- Purpose: keep rain from falling through the holes in the top of a drone motor's spinning bell.
- The bell's top is flat out to a radius of 51 mm. This face is the datum.
- In its middle stands a round boss, 40 mm across and 3 mm high.
- Between them are eight 22 mm holes, centred on a radius of 35 mm.
- The propeller hub lies on the boss and reaches 41 mm out from the axis, so nothing under it may rise above 3 mm.
- It spins with the bell, at up to 5,200 rpm, and must not upset the balance.
- Outdoors, -20 to +40 °C.
- Four motors an aircraft, 4,000 covers a year.

Only 3 mm of height is free under the hub, so the cover is a very shallow dish. I mould it in glass-filled nylon: light, round by nature, and parted on its underside in a simple tool.

- Its top falls from 2.8 mm at the boss to 1 mm at the rim, so water runs outward and is flung off. That leaves 0.2 mm under the hub.
- The wall over the holes is about 1.5 mm.
- It rests on two rings: a 2 mm foot round the boss, inside the holes, and a flat rim from 42.8 to 50.8 mm radius. The rim is bonded where the bell is solid, outside the holes.
- The 40.2 mm bore centres it on the boss, which keeps the imbalance small.
- At 5,200 rpm the hoop stress at the rim is about 1 MPa, so speed doesn't set the thickness.

CAD program (FreeCAD, mm):

```python
"""Bell cover. The dark dish that keeps rain out of the bell's holes; z from the bell's flat top face."""

import FreeCAD as App
import Part
from FreeCAD import Vector

MOTOR_D = 104
BELL_TOP, BELL_BOSS_D, HUB_Z = 85.5, 40, 88.5


def turned(profile):
    """A profile of (radius, z), revolved about the z axis."""
    points = [Vector(x, 0, z) for x, z in profile]
    face = Part.Face(Part.makePolygon(points + points[:1]))
    return face.revolve(Vector(0, 0, 0), Vector(0, 0, 1), 360)


inner, r, high = BELL_BOSS_D / 2 + 0.1, MOTOR_D / 2 - 1.2, HUB_Z - BELL_TOP - 0.2
cover = turned([(inner, 0), (inner + 2, 0), (inner + 2.2, high - 1.5), (r - 8, 0), (r, 0), (r - 0.3, 1), (r - 8, 1.5), (inner + 2, high), (inner, high)])

result = cover
Part.show(result)
```
